Inside the 95 mm bore of a robot laser head, one fixed frame must carry the whole drive of a vertical slide. With the beam axis and its underside as datum, it holds: two ball bushes 15 × 24 for 8 mm rods at radius 34, ±60°, whose tops move between z = 31 and 61; a ball screw at (−29, 0) in two 6 × 13 × 5 bearings, whose inner rings are spaced by a ring of nominally 3.95, graded in steps of 0.01; a servo motor 26 across with a 13 mm pilot at (−23.2, 21.6), shaft down, held from below by three M2 screws at radius 9.5 round its shaft, at 75°, 195° and 315°; and a 30 mm beam tube that rests its shoulder on top. A 4 mm gas pipe at radius 28, −120°, and a cable at (0, 28) pass through. An M5 × 0.5 switch sits at (30, 0), and four M4 pillars at radius 41, at 15°, 105°, 195° and 285°, carry a lid. The barrel has holes for three M3 screws at z = 35, at −24°, 80° and 216°, above a clamp band round it that ends at z = 27. Through one more hole, at z = 8 and −42°, a key reaches the screw that locks the tube. The screw pushes with up to 148 N, and a brake can hold 250 N. The frame may be up to 50 tall. 400 a year are needed.

Rods, screw and tube must stay parallel, so all their bores go into one solid disc. It is turned from 6061-T6 to 94.94 mm, a close fit in the barrel, and 40 mm tall; the other bores are milled.

The height comes from the rim screws, which sit at z = 35 to clear the clamp band. The bushes need only 30 mm of it. They sit at the bottom of 34 mm deep bores, so the rods still fill them at the low end of the stroke. The motor stands in a 26.5 mm pocket on a 6 mm floor.

The two bearings press against a land 4 mm thick. The inner spacer, nominally 3.95, is picked to be shorter than the land by the bearings' play, so a nut on the screw closes that difference and takes out the play. Thrust of up to 250 N goes into this land either way.

Space is tight: 0.7 mm remains between a bush bore and the hole that leads to the tube's locking screw, 0.9 mm between the motor and screw pockets, and 3.5 mm between the motor pocket and the tube. Three M3 threads in the rim fix the frame to the barrel. A radial M4 thread 8 mm up locks the tube.

The part in CadQuery (millimetres):

```python
"""Drive frame."""

import math
import cadquery as cq

UP = (0, 0, 1)
DOWN = (0, 0, -1)
CENTRE = [(0, 0)]
PITCH = {2: 0.4, 3: 0.5, 4: 0.7, 5: 0.8, 6: 1, 8: 1.25}  # ISO 261, coarse
CLEAR = {2: 2.4, 3: 3.4, 4: 4.5, 5: 5.5, 6: 6.6, 8: 9}  # ISO 273, medium
COUNTERBORE = {2: 4.3, 3: 6.2, 4: 7.8, 5: 9.5, 6: 11, 8: 14.5}
POINT = 0.6  # height of a 118 degree drill point over its radius
LEAD_IN = 0.3


class Bolts:
    def __init__(self, d, length, points, sink, grip):
        self.d, self.length, self.points, self.sink, self.grip = d, length, points, sink, grip


def polar(radius, *angles):
    return [(radius * math.cos(math.radians(a)), radius * math.sin(math.radians(a))) for a in angles]


def spots(way, level, points):
    """Places on a face, each with its z axis pointing out of the face."""
    return [cq.Location(cq.Plane((x, y, level), (1, 0, 0), way)) for x, y in points]


def radial(radius, z, *angles):
    """Places on a round face, each with its z axis pointing outward."""
    return [cq.Location(cq.Plane((x * radius, y * radius, z), UP, (x, y, 0))) for x, y in polar(1, *angles)]


def stages(steps):
    """The diameters, depths and ends of a stepped hole. A tapped or reamed step brings its pilot hole."""
    out = []
    for kind, d, depth, *fine in steps:
        out.append((d, depth, kind == "drill"))
        if kind == "tap":
            pitch = fine[0] if fine else PITCH[d]
            out.append((round(d - pitch + 0.01, 1), depth + 2 * pitch, True))
        if kind in ("ream", "pin"):
            out.append((round(d - 0.2, 1), depth + 0.6, True))
    out.sort(key=lambda s: (-s[0], -s[1]))
    return [s for k, s in enumerate(out) if all(s[1] > wider[1] for wider in out[:k])]


def hole_shape(steps):
    parts, top = stages(steps), 0
    outline = [(0, 0)]
    for k, (d, depth, pointed) in enumerate(parts):
        outline += [(d / 2, -top), (d / 2, -depth)]
        top = depth + pointed * POINT * (d - (parts[k + 1][0] if k + 1 < len(parts) else 0)) / 2
    if steps[0][0] in ("ream", "bore"):
        outline[1:2] = [(parts[0][0] / 2 + LEAD_IN, 0), (parts[0][0] / 2, -LEAD_IN)]
    return cq.Workplane("XZ").polyline([*outline, (0, -top)]).close().revolve(360, (0, 0, 0), (0, 1, 0)).val()


def bore(body, places, *steps):
    """Stepped holes; a step is (kind, diameter, depth), of the kinds drill, flat, tap, ream, bore and pin (reamed, with no lead-in)."""
    hole = hole_shape(steps)
    for place in places:
        body = body.cut(cq.Workplane(obj=hole.moved(place)))
    return body


def seat(body, bolts, places):
    """Clearance holes, with their counterbores."""
    sunk = [("flat", COUNTERBORE[bolts.d], bolts.sink)] if bolts.sink else []
    return bore(body, places, *sunk, ("drill", CLEAR[bolts.d], bolts.sink + bolts.grip + 0.3))


def thread(body, bolts, places):
    return bore(body, places, ("tap", bolts.d, round(bolts.length - bolts.grip + 1.5 * PITCH[bolts.d] + 0.04, 1)))


COOLER = 15
BARREL_BORE = 95
LID = COOLER
BARREL_FIT = BARREL_BORE - 0.06  # a close fit in the barrel's bore
FRAME_Z, FRAME_HEIGHT = 410, 40
TUBE_D = 30
SCREW_AT = (-29, 0)
GEAR_MODULE = 0.8
PINION_TEETH = 24
WHEEL_TEETH = 32
GEAR_ANGLE = 75
SERVO_AT = tuple(a + b for a, b in zip(SCREW_AT, polar(GEAR_MODULE * (PINION_TEETH + WHEEL_TEETH) / 2, GEAR_ANGLE)[0]))
SERVO_D = 26
SERVO_Z = FRAME_Z + 6
SERVO_PILOT = 13
RODS = polar(34, 60, -60)
ROD_D = 8
BUSH = (15, 24)
BUSH_DEPTH = 34  # the rods fill their bushes over the whole stroke
GAS_ANGLE = -120
PIPE_R = 28
PIPE_AT, WIRE_AT, HOME_AT = polar(PIPE_R, GAS_ANGLE)[0], (0, 28), (30, 0)
ACCESS = (-42, 418)
FRAME_BOLTS, FRAME_ANGLES, FRAME_BOLT_Z = Bolts(3, 8, CENTRE, 3.2, 1.85), (-24, 80, 216), 445
LID_BOLTS = Bolts(4, 16, polar(41, 15, 105, 195, 285), 4.4, LID - 4.4)
SERVO_BOLTS = Bolts(2, 8, [(SERVO_AT[0] + u, SERVO_AT[1] + v) for u, v in polar(9.5, 75, 195, 315)], 2.2, SERVO_Z - FRAME_Z - 2.2)

h = FRAME_HEIGHT
frame = (
    cq.Workplane("XY")
    .circle(BARREL_FIT / 2)
    .circle((TUBE_D + 0.05) / 2)
    .extrude(h)
    .faces(">Z")
    .edges()
    .chamfer(0.5)
    .faces("<Z")
    .edges(cq.selectors.RadiusNthSelector(-1))
    .chamfer(1)
)
frame = bore(frame, spots(UP, h, RODS), ("bore", BUSH[0] + 0.03, BUSH_DEPTH), ("drill", ROD_D + 1, h + 0.3))
frame = bore(frame, spots(DOWN, 0, [SCREW_AT]), ("bore", 12.99, 5), ("drill", 10.5, 10))
frame = bore(frame, spots(UP, h, [SCREW_AT]), ("flat", 16.5, h - 14), ("bore", 12.99, h - 9))
frame = bore(frame, spots(UP, h, [SERVO_AT]), ("flat", SERVO_D + 0.5, h - SERVO_Z + FRAME_Z))
frame = bore(frame, spots(DOWN, 0, [SERVO_AT]), ("bore", SERVO_PILOT + 0.05, SERVO_Z - FRAME_Z + 0.5))
frame = bore(frame, spots(UP, h, [PIPE_AT, WIRE_AT]), ("drill", 9, h + 0.3))
frame = bore(frame, spots(DOWN, 0, [HOME_AT]), ("tap", 5, 12, 0.5), ("drill", 4.5, h + 0.3))
frame = seat(frame, SERVO_BOLTS, spots(DOWN, 0, SERVO_BOLTS.points))
frame = bore(frame, spots(UP, h, LID_BOLTS.points), ("tap", 4, 7.5))
frame = thread(frame, FRAME_BOLTS, radial(BARREL_FIT / 2, FRAME_BOLT_Z - FRAME_Z, *FRAME_ANGLES))
frame = bore(frame, radial(BARREL_FIT / 2, ACCESS[1] - FRAME_Z, ACCESS[0]), ("drill", 4.5, 22), ("tap", 4, 34))

result = frame
```
